Design the piece that couples a robot joint's reducer to the next arm section.

1. Datum: the reducer's output face, with distances toward the next section.
2. The reducer has a 96 mm round pilot, 5 mm high, and twelve M8 threads on a 72 mm circle.
3. The next section is a collar: bore 137 mm, from 2.5 to 18.5 mm. Eighteen countersunk M4 screws point inward through it, 11 mm from the datum. A slot in its end, midway between two screws, clocks it to a pin: it is 3.1 mm wide and 4.5 mm deep, open to the bore, and reaches 3 mm into the wall.
4. A grease seal's lip runs on a 106 mm diameter, about 2 mm behind the datum. The fixed housing round the seal ends 2 mm from the datum, toward the next section.
5. A 20 mm cable tube is seated in the middle.
6. It passes 395 N m of torque and 400 N m of tilt, at up to 20 turns a minute.
7. Low weight matters, as the arm carries some of these.
8. 200 a year.

Four round fits must share one axis: pilot, collar, seal and tube. That makes it a turned part, from 6061-T6 bar for low weight, in two set-ups and then drilled.

An 8.5 mm web lies on the reducer, with twelve 9 mm holes for M8 screws. A ring 106 mm across stands 4 mm behind the web's face. Its inside takes the pilot and its outside is the seal's track, which moves at only 0.11 m/s. Even so, bare 6061-T6 is too soft for it: it has about 95 HB, where a lip wants some 30 HRC, or 285 HB, and a grooved track would leak grease. So after drilling, the track is hard-anodised 0.03 mm thick, with the other fits and the threads masked, and polished to 106 mm. The layer has about 400 HV, where 30 HRC is about 300 HV. Half of it grows outward, so the track is first turned to 105.97 mm.

The rim is a spigot of 136.9 mm, 16 mm long, to fill the collar. It is 13 mm thick because the M4 threads are blind: 9.5 mm of thread and 2 mm of run-out leave the inside closed. At worst a screw sees about 320 N from torque and 650 N from tilt, together 720 N, or 82 MPa.

One reamed hole in the rim holds the 3 mm clocking pin. The 20.06 mm bore lets the tube be bonded in.

The model, in build123d:

```python
"""Large output flange."""

import math
from functools import cache
from types import SimpleNamespace as Sizes
from build123d import *

FIT = 0.05
DOWEL_GRIP = 0.02
GAP, BAND, STRETCH = 0.5, 1.2, 0.6  # between the joint's housing and the collar; the rebate for an elastic ring that covers the collar's screws, and how far that ring's bore is under size a side


def collar(d, width, screw, count, land=0, depth=None):
    """The mouth that takes a spigot. Its radial screws lie in a groove, under an elastic ring; land is what stands between that groove and the collar's end."""
    back, wall = land + width, screw + 1.3
    return Sizes(r=d / 2, width=width, screw=screw, count=count, land=land, back=back, screws_at=land + width / 2, wall=wall,
                 bore=d / 2 - BAND - wall, depth=depth or back + 2, ring=d / 2 - BAND - STRETCH)


LAND = 3
BIG_COLLAR = collar(150, 11, 4, 18, LAND)
PIN = (3, 6)
PIN_Z = 2.5
PIN_OUT = 1.5
BIG_END = Sizes(name="Large", bearing=(25, 37, 7, 28.8, 6805), steady=(20, 32, 7, 23.8, 6804), tube=(20, 1), brake=80, pilot=44, pcd=70, ring=44, boss=38, supply=3.6, seal=(25, 32, 4),
                clip=Sizes(t=1.2, groove=23.9, slot=1.3, back=3, lug=4.4, wide=4, gap=4.2, hole=2, grams=1.8))  # DIN 471
OUTPUT_Z = 2
HUB_Z = 6
CAN_FLANGE = 3
PILOT_L = 2
BUSH_SKIRT = 3
COVER_T = 6
MOTOR_TRACK = (5, 8)
HOUSING_FLANGE = 4
STEADY_Z = 18
STANDOFFS = (15, 20)


def joint_size(**given):
    """One size of joint, and the stations along its axis that follow from it."""
    s = Sizes(**given)
    s.r = s.collar.r
    s.mouth = s.r - 3
    s.seat = s.flange[1] + CAN_FLANGE
    s.can = s.body / 2 + 2.5
    s.teeth_z = s.flange[0] + 2
    s.cover_z = s.body_end - COVER_T
    s.seal = (s.hub[0], s.cover_seal, 4)
    s.stack_z = s.body_end + 2 + s.winding
    s.stack_end = s.stack_z + s.stack
    s.wall_z = s.stack_end + s.winding + 2
    s.can_end = s.wall_z + s.end.bearing[2] + 2
    s.clip_z = s.can_end + PILOT_L
    s.bearing_z = s.clip_z - s.end.bearing[2]
    s.brake_end = s.can_end + s.brake[0]
    s.shaft_end = s.brake_end + MOTOR_TRACK[1]
    s.tube_end = s.brake_end + STEADY_Z + s.end.steady[2] + 4
    s.board_z = s.brake_end + HOUSING_FLANGE + STANDOFFS[0]
    s.web_z = -GAP - s.collar.width + 5
    s.tube_start = s.web_z - BUSH_SKIRT
    s.riser = s.can + 3.5
    s.lead_r = (s.stator + s.air) / 4 - 1
    return s


LARGE = joint_size(name="Large", collar=BIG_COLLAR, end=BIG_END, wall=4.5, knee=135, tip=63, length=197, slant=(146, 33),
                   frame=32, flange=(16, 27), pcd=132, screw=5, count=12, body=108, body_end=58, teeth=81, out=(96, 72, 8), race=111, tilt=580, cover_seal=58,
                   stator=100, air=75, rotor=62, stack=25, winding=6, hub=(50, 38, 4), ratio=121, torque=(281, 395), speed=120,
                   amps=26, brake=(18, 3.5), lead=(2.8, 8), board=104)
PITCH = {2.5: 0.45, 3: 0.5, 4: 0.7, 5: 0.8, 6: 1, 8: 1.25, 10: 1.5}
CORE = {2.5: 2.05, 3: 2.5, 4: 3.3, 5: 4.2, 6: 5, 8: 6.8, 10: 8.5}
CLEAR = {2.5: 2.9, 3: 3.4, 4: 4.5, 5: 5.5, 6: 6.6, 8: 9, 10: 11}
X = Vector(1, 0, 0)
Z = Vector(0, 0, 1)
CUT = Mode.SUBTRACT


def polar(r, angle, z=0):
    return Vector(r * math.cos(math.radians(angle)), r * math.sin(math.radians(angle)), z)


def point(frame, *p):
    return (frame * Pos(*p)).position


def direction(frame, way):
    return point(frame, way) - frame.position


def bolt_circle(d, count, z=0, start=None):
    """Evenly spaced points; the first lies half a step from +x, or at start."""
    return [polar(d / 2, (180 / count if start is None else start) + 360 * k / count, z) for k in range(count)]


def corner_of(before, at, after, size):
    """Start, middle and end of a corner that is rounded (size > 0) or chamfered (size < 0, no middle)."""
    a, b = (before - at).normalized(), (after - at).normalized()
    if size < 0:
        return at - a * size, None, at - b * size
    half = math.acos(a.dot(b)) / 2
    run = size / math.tan(half)
    return at + a * run, at + (a + b).normalized() * (size / math.sin(half) - size), at + b * run


def corners(points):
    """The corners of a closed outline of points (x, y), (x, y, radius) or (x, y, -chamfer)."""
    spots = [Vector(p[0], p[1]) for p in points]
    return [corner_of(spots[k - 1], spots[k], spots[(k + 1) % len(spots)], p[2]) if len(p) > 2 and p[2] else (spots[k], None, spots[k])
            for k, p in enumerate(points)]


def sketch(points, plane):
    turns = corners(points)
    with BuildSketch(plane) as outline:
        with BuildLine():
            for (start, middle, end), (following, _, _) in zip(turns, turns[1:] + turns[:1]):
                if middle is not None:
                    ThreePointArc(start, middle, end)
                elif (end - start).length > 1e-6:
                    Line(start, end)
                if (following - end).length > 1e-6:
                    Line(end, following)
        make_face()
    return outline.sketch


def turned(profile, at=(0, 0, 0), along=Z, mode=Mode.ADD):
    """A section of (radius, height) points, revolved about the axis through at."""
    frame = Plane(at, z_dir=along)
    revolve(sketch(profile, Plane(at, x_dir=frame.x_dir, z_dir=-frame.y_dir)), Axis(at, along), mode=mode)


def plain(at, along, d, depth, sink=0, ream=False):
    """A drilled hole; sink is a countersink's diameter."""
    return Sizes(at=Vector(at), along=Vector(along), d=d, depth=depth, tap=0, pitch=0, thread=0, sink=sink, ream=ream)


def dowel_seat(at, along, d, depth):
    return plain(at, along, d - DOWEL_GRIP, depth, ream=True)


def tapped(at, along, m, thread, blind=False, fine=None):
    pitch, core = (fine, round(m - fine, 1)) if fine else (PITCH[m], CORE[m])
    return Sizes(at=Vector(at), along=Vector(along), d=core, depth=thread + 3 * pitch * blind, tap=m, pitch=pitch, thread=thread, sink=0, ream=False)


def drill(holes):
    """Cuts the holes; threads are plain, at their major diameter."""
    tools = []
    for h in holes:
        mouth = Plane(h.at, z_dir=h.along)
        tools.append(Solid.make_cylinder(h.d / 2, h.depth, mouth))
        if h.tap:
            tools[-1] = tools[-1].fuse(Solid.make_cylinder(h.tap / 2, h.thread, mouth)).clean()
        if h.sink:
            tools[-1] = tools[-1].fuse(Solid.make_cone(h.sink / 2, h.d / 2, (h.sink - h.d) / 2, mouth)).clean()
    add(tools, mode=CUT)


def collar_spots(c, frame):
    """Where a collar's screws stand in its groove, and the way that they point."""
    return [((frame * Pos(p)).position, ((frame * Pos(0, 0, p.Z)).position - (frame * Pos(p)).position).normalized())
            for p in bolt_circle(2 * (c.r - BAND), c.count, -c.screws_at)]


def spigot_holes(c, frame, depth, blind):
    return [*[tapped(p + way * c.wall, way, c.screw, depth, blind) for p, way in collar_spots(c, frame)],
            dowel_seat(point(frame, c.bore, 0, -PIN_Z), direction(frame, -X), PIN[0], PIN[1] - PIN_OUT)]


def output_flange_profile(s):
    c, front = s.collar, -GAP - s.collar.depth
    spigot, hub, tube = c.bore - FIT, s.out[0] / 2 + 5, s.end.tube[0] / 2 + 0.03
    return [(spigot - 13, front, -0.5), (spigot, front, -0.5), (spigot, -GAP), (hub, -GAP), (hub, HUB_Z, -0.8), (s.out[0] / 2, HUB_Z, -0.5), (s.out[0] / 2, OUTPUT_Z),
            (tube, OUTPUT_Z, -0.5), (tube, s.web_z, -0.3), (spigot - 13, s.web_z)]


def output_flange_holes(s):
    return ([plain(p, Z, CLEAR[s.out[2]], OUTPUT_Z - s.web_z) for p in bolt_circle(s.out[1], s.count, s.web_z)]
            + spigot_holes(s.collar, Pos(0, 0, -GAP), 2 * s.collar.screw + 1.5, True))


def output_flange(s):
    """Screwed to the reducer's output; its rim is the spigot for the next link, and the lip seal runs on its hub.
    The seal's track is hard-anodised and polished, and is drawn at its finished size.
    The reducer's face lies on z = 2, and the next link toward -z."""
    with BuildPart() as part:
        turned(output_flange_profile(s))
        drill(output_flange_holes(s))
    return part.part


@cache
def make_large_output_flange():
    return output_flange(LARGE)


result = make_large_output_flange()
```
